We need the pinion that turns a welding positioner's table.

- It drives a slewing ring with 140 external teeth, module 6, 20° pressure angle, at a centre distance of 480. The mesh should have 0.2 backlash, half of it from the pinion.
- Along the shaft, from the bearing's face as zero, the ring's teeth run from 16 to 66. A fixed cover begins at 75.
- The bearing's inner ring is 55 in bore and 69 outside; the pinion bears on it and must not touch the outer ring.
- The shaft's seat is 50 mm, with two opposite keys, 14 wide and 50 long, standing 3.5 proud.
- An end plate, 68 across and 9 thick, draws the pinion tight.
- Torque is 900 N m, with peaks of 1,390. Motion is slow and reversing, on grease.

Thirty a year.

The centre distance fixes the count: 2 x 480 / 6 - 140 = 20 teeth, on a 120 pitch circle.

At the peak the teeth carry 1,390 / 0.06 = 23 kN. Over the ring's 50 mm width, with a form factor of 0.32, this bends them at about 240 MPa. 42CrMo4 takes that, and induction hardening protects the flanks at slow speed, where the grease film is thin. The teeth are 55 wide, so the ring's whole width is in mesh, with 5 to spare in front.

A hub, 66 across and 16 long, reaches back to the bearing and touches only its inner ring. In front, a recess 72 wide and 10 deep sinks the end plate, and the pinion ends at 71, clear of the cover.

The keyways run right through, so they can be broached. The blank is turned, broached and hobbed; the bore is ground after hardening.

The part in FreeCAD (millimetres):

```python
"""Pinion. z = 0 is the back of its teeth; the bearing's face, the brief's zero, is at z = -16."""

import math
import FreeCAD as App
import Part
from FreeCAD import Vector

MODULE = 6
PINION_TEETH = 20
BACKLASH = 0.1
PINION_W, PINION_BORE, PINION_HUB_D, PINION_HUB, PINION_RECESS_D, PINION_RECESS = 55, 50, 66, 16, 72, 10
KEY_W = 14
KEY_OVER = 3.8


def polar(radius, angle, centre=Vector(0, 0, 0)):
    return centre + Vector(radius * math.cos(math.radians(angle)), radius * math.sin(math.radians(angle)), 0)


def involute(teeth):
    """A 20 degree spur gear's outline, a tooth on X."""
    pitch, pressure = MODULE * teeth / 2, math.radians(20)
    base, root, tip = pitch * math.cos(pressure), pitch - 1.25 * MODULE, pitch + MODULE
    inv = lambda a: math.tan(a) - a
    thick = MODULE * math.pi / 2 - BACKLASH
    half = lambda r: math.degrees(thick / 2 / pitch + inv(pressure) - inv(math.acos(min(base / r, 1))))
    count, edges = 4, []
    radii = [base + (tip - base) * (k / count) ** 1.5 for k in range(count + 1)]

    # the root fillets touch the root circle and the radial foot of each flank
    fillet = MODULE / 2
    turn = math.degrees(math.asin(fillet / (root + fillet)))
    foot = math.sqrt((root + fillet) ** 2 - fillet ** 2)

    def root_fillet(angle, side):
        """Its points from the flank down to the root, on the given side of a tooth."""
        centre = polar(root + fillet, angle + side * turn)
        return [polar(foot, angle),
                polar(fillet, angle + side * (turn / 2 - 135), centre),
                polar(root, angle + side * turn)]

    for k in range(teeth):
        mid = 360 * k / teeth
        rise = [polar(r, mid - half(r)) for r in radii]
        fall = [polar(r, mid + half(r)) for r in reversed(radii)]
        leave = root_fillet(mid + half(root), 1)
        arrive = root_fillet(mid + 360 / teeth - half(root), -1)[::-1]

        edges.append(Part.LineSegment(polar(foot, mid - half(root)), rise[0]).toShape())
        edges += [Part.Arc(*rise[i:i + 3]).toShape() for i in range(0, count, 2)]
        edges.append(Part.Arc(rise[-1], polar(tip, mid), fall[0]).toShape())
        edges += [Part.Arc(*fall[i:i + 3]).toShape() for i in range(0, count, 2)]
        edges.append(Part.LineSegment(fall[-1], leave[0]).toShape())
        edges.append(Part.Arc(*leave).toShape())
        edges.append(Part.Arc(leave[-1], polar(root, mid + 180 / teeth), arrive[0]).toShape())
        edges.append(Part.Arc(*arrive).toShape())
    return Part.Face(Part.Wire(edges))


pinion = involute(PINION_TEETH).extrude(Vector(0, 0, PINION_W))
hub = Part.makeCylinder(PINION_HUB_D / 2, PINION_HUB, Vector(0, 0, -PINION_HUB))
pinion = pinion.fuse(hub).removeSplitter()

bore = Part.makeCylinder(PINION_BORE / 2, PINION_HUB + PINION_W + 2, Vector(0, 0, -PINION_HUB - 1))
recess = Part.makeCylinder(PINION_RECESS_D / 2, PINION_RECESS + 1, Vector(0, 0, PINION_W - PINION_RECESS))
pinion = pinion.cut(bore).cut(recess)

bore_edge = [e for e in pinion.Edges
             if abs(e.CenterOfMass.z + PINION_HUB) < 1e-3 and abs(e.Length - math.pi * PINION_BORE) < 1e-3]
pinion = pinion.makeChamfer(0.5, bore_edge)

key_l = PINION_BORE + 2 * KEY_OVER
keyway = Part.makeBox(key_l, KEY_W, 2 * PINION_W, Vector(-key_l / 2, -KEY_W / 2, -PINION_W))
pinion = pinion.cut(keyway)

result = pinion
Part.show(result)
```
